Under a toy quadcopter's tray, at z 10.3 over the floor, hangs a 6 × 20 × 31.5 mm pouch cell, centred, with its 12 mm long connector pair stowed behind it, up to y 35.5; this part encloses both, and the socket's two 1.4 mm leads, which come down through openings in the tray at y 19.5 to 27.4 and loop behind the connector to y 40.4. The tray offers four 1.8 mm holes at ±13.5, ±3.8, screws 1.7 × 6 into posts at x ±13.5, and 3.6 mm screw bosses at y ±30.1, the front one reaching down to z 6.5. A door closes it from below, its rim at z 5.6, hooked in at y -17.8 and held by an M2 screw at y 44.2 that is opened for every charge; a 4 mm power button works at y -22.5. Air from 47 mm ducts at x and y ±30.5 should be blocked as little as possible. A child may pull with 30 N, a screwdriver push with 15 N at the door's screw. Make 100,000 a year.

The airflow sets the outline. The pocket is 21.2 mm wide, which leaves the cell 0.6 mm at each side, and its outer corners stay just outside the ducts. In front and behind it narrows to 12.4 mm inside, where the ducts come closest; the button sits in front and the connector behind.

It is injection moulded in ABS with 0.9 mm walls, open below so that the cell drops in. Only the button's room has a floor, and the door's tongue hooks over its edge.

Four pegs place the bay. A 30 N pull at the door's screw levers about the middle screws and loads the tail screw with 30 × 44.2 / 30.1 = 44 N, so nose and tail are screwed as well as the middle. A cup on the nose takes the long front boss, which puts its screw head within a driver's reach.

The M2 screw turns in a brass insert, since plastic threads would wear. It is set from above, over a shoulder, so a pull can't draw it out. Its hole is 2.8 mm: at 3 mm, the insert's own diameter, the knurl would have no plastic to melt into, and the insert could turn with the screw.

The part in CadQuery (millimetres):

```python
"""Battery bay."""

import math
import cadquery as cq

DRAFT = 0.6  # degrees, injection mouldings
PP_WALL = 0.75
ABS_WALL = 0.9
BAY_Z = 3  # inner face of the battery door
TRAY_Z = 10.3  # underside of the board tray
FLOOR_Z = TRAY_Z + PP_WALL
LEAD_IN = 0.3
POST_X = 13.5
PEG_Y, PEG_D = 3.8, 1.5  # pegs that place the bay
BAY_BOSS_D = 3.6
PLAY = 0.2  # between mouldings
CELL_W = 20
BAY_W, BAY_FRONT, BAY_REAR = CELL_W + 1.2, -16.3, 16.3
NOSE_W, NOSE_END, TAIL_END = 12.4, 27.2, 40.8  # narrow ends: the button's room in front, and the battery plug's behind
SILL_Y = -17.8  # where the floor under the button begins
ROOF_Y = 27.6  # from here on the bay has a roof of its own
EAR_L = 11
DOOR_RIM_Y, DOOR_RIM_Z = -14.5, 5.6  # the door is a shallow tub, so the cell stands out of the open bay
DOOR_SCREW_Y = 44.2
DOOR_LUG_W = 5.4
NOSE_LUG_BORE = BAY_BOSS_D + 2 * PLAY  # a cup on the nose takes the front boss, so that a driver reaches its screw
NOSE_LUG_D, NOSE_LUG_FLOOR = NOSE_LUG_BORE + 2 * ABS_WALL, DOOR_RIM_Z + ABS_WALL
BAY_SCREW_Y = NOSE_END + NOSE_LUG_D / 2
INSERT_D, INSERT_L = 3, 3  # heat-set insert M2, since the door is opened for every charge
INSERT_HOLE_D = INSERT_D - 0.2  # leaves the knurl plastic to melt into
BUTTON_Y = -22.5
BUTTON_D = 4
BODY_SCREW = (1.7, 6, 3.2, 1.4)
DOOR_SCREW = (2, 5, 3.5, 1.4)  # M2, captive


def lean(height, angle=DRAFT):
    """What a wall of that height gains by its draft."""
    return height * math.tan(math.radians(angle))


def level(z):
    return cq.Workplane("XY", origin=(0, 0, z))


def pins(points, diameter, start, end, angle=0):
    """Pins that have this diameter at the height start and narrow by the angle toward end."""
    return level(start).pushPoints(points).circle(diameter / 2).extrude(end - start, taper=angle)


POSTS = [(-POST_X, 0), (POST_X, 0)]
NOSE_SCREW, TAIL_SCREW = (0, -BAY_SCREW_Y), (0, BAY_SCREW_Y)


def narrow_room(grow, start, end):
    """The narrow room from nose to tail, grown all round and drafted from start to end."""
    w, r = NOSE_W / 2 + grow, 0.8 + grow
    front, tail = -NOSE_END - grow, TAIL_END - NOSE_W / 2
    return (
        level(start)
        .moveTo(w, tail)
        .threePointArc((0, tail + w), (-w, tail))
        .lineTo(-w, front + r)
        .tangentArcPoint((-w + r, front), relative=False)
        .lineTo(w - r, front)
        .tangentArcPoint((w, front + r), relative=False)
        .close()
        .extrude(end - start, taper=DRAFT)
    )


def bay_body(grow, z):
    """The bay's inside, grown all round: the cell's pocket with a narrow room at each end."""
    pocket = (
        cq.Sketch()
        .rect(BAY_W + 2 * grow, BAY_REAR - BAY_FRONT + 2 * grow)
        .vertices()
        .fillet(0.8 + grow)
    )
    return (
        cq.Workplane("XY", origin=(0, (BAY_FRONT + BAY_REAR) / 2, TRAY_Z))
        .placeSketch(pocket)
        .extrude(z - TRAY_Z, taper=DRAFT)
        .union(narrow_room(grow, TRAY_Z, z))
    )


def behind(y):
    """A block that takes up all the space to the rear of y."""
    return cq.Workplane("XY", origin=(0, y, 0)).box(100, 100, 100, centered=(True, False, True))


def bay_room():
    """The inside of the bay in front of its roof, which is open to the tray."""
    return bay_body(0, BAY_Z).cut(behind(ROOF_Y))


def tail_room():
    """The inside of the bay under its roof."""
    return narrow_room(-lean(TRAY_Z - BAY_Z) / 2, BAY_Z, TRAY_Z - ABS_WALL).intersect(behind(ROOF_Y))


def screw_lug(diameter, y, root):
    """The lug round a screw at y, which runs into the bay's end wall as far as root."""
    r = math.copysign(diameter / 2, y - root)
    return (
        level(TRAY_Z)
        .moveTo(r, y)
        .threePointArc((0, y + r), (-r, y))
        .lineTo(-r, root)
        .lineTo(r, root)
        .close()
        .extrude(DOOR_RIM_Z - TRAY_Z, taper=DRAFT)
    )


def make_battery_bay():
    under = BAY_Z - ABS_WALL
    # The walls stand clear of the door, and of its rim.
    door_space = (
        cq.Workplane("YZ")
        .polyline([
            (SILL_Y, under),
            (SILL_Y, BAY_Z + PLAY),
            (DOOR_RIM_Y - PLAY, BAY_Z + PLAY),
            (DOOR_RIM_Y - PLAY + 0.5, DOOR_RIM_Z + PLAY),
            (DOOR_SCREW_Y, DOOR_RIM_Z + PLAY),
            (DOOR_SCREW_Y, under),
        ])
        .close()
        .extrude(BAY_W, both=True)
    )
    ears = level(TRAY_Z).rect(2 * POST_X + 4.6, EAR_L).extrude(-ABS_WALL).edges("|Z").fillet(1.5)
    bay = (
        bay_body(ABS_WALL, under)
        .cut(door_space)
        .union(ears)
        .union(screw_lug(DOOR_LUG_W, DOOR_SCREW_Y, TAIL_END - 0.5))
        .union(screw_lug(NOSE_LUG_D, -BAY_SCREW_Y, -BAY_SCREW_Y + NOSE_LUG_D))
        .cut(bay_room())
        .cut(tail_room())
        .cut(pins([(0, DOOR_SCREW_Y)], INSERT_HOLE_D, TRAY_Z, TRAY_Z - INSERT_L - 0.5))
        .cut(pins([(0, DOOR_SCREW_Y)], DOOR_SCREW[0] + 2 * PLAY, TRAY_Z, DOOR_RIM_Z))
    )
    pegs = (
        level(TRAY_Z)
        .rarray(2 * POST_X, 2 * PEG_Y, 2, 2)
        .circle(PEG_D / 2)
        .extrude(FLOOR_Z + LEAD_IN - TRAY_Z)
    )
    bay = bay.union(pegs).faces(">Z").edges().chamfer(LEAD_IN)
    return (
        bay
        .cut(pins(POSTS, BODY_SCREW[0] + PLAY, TRAY_Z - ABS_WALL, TRAY_Z))
        .cut(pins([NOSE_SCREW], NOSE_LUG_BORE, TRAY_Z, NOSE_LUG_FLOOR, DRAFT))
        .cut(pins([NOSE_SCREW, TAIL_SCREW], BODY_SCREW[0] + 2 * PLAY, DOOR_RIM_Z, TRAY_Z))
        .cut(pins([(0, BUTTON_Y)], BUTTON_D + 2 * PLAY, under, BAY_Z))
    )


result = make_battery_bay()
```
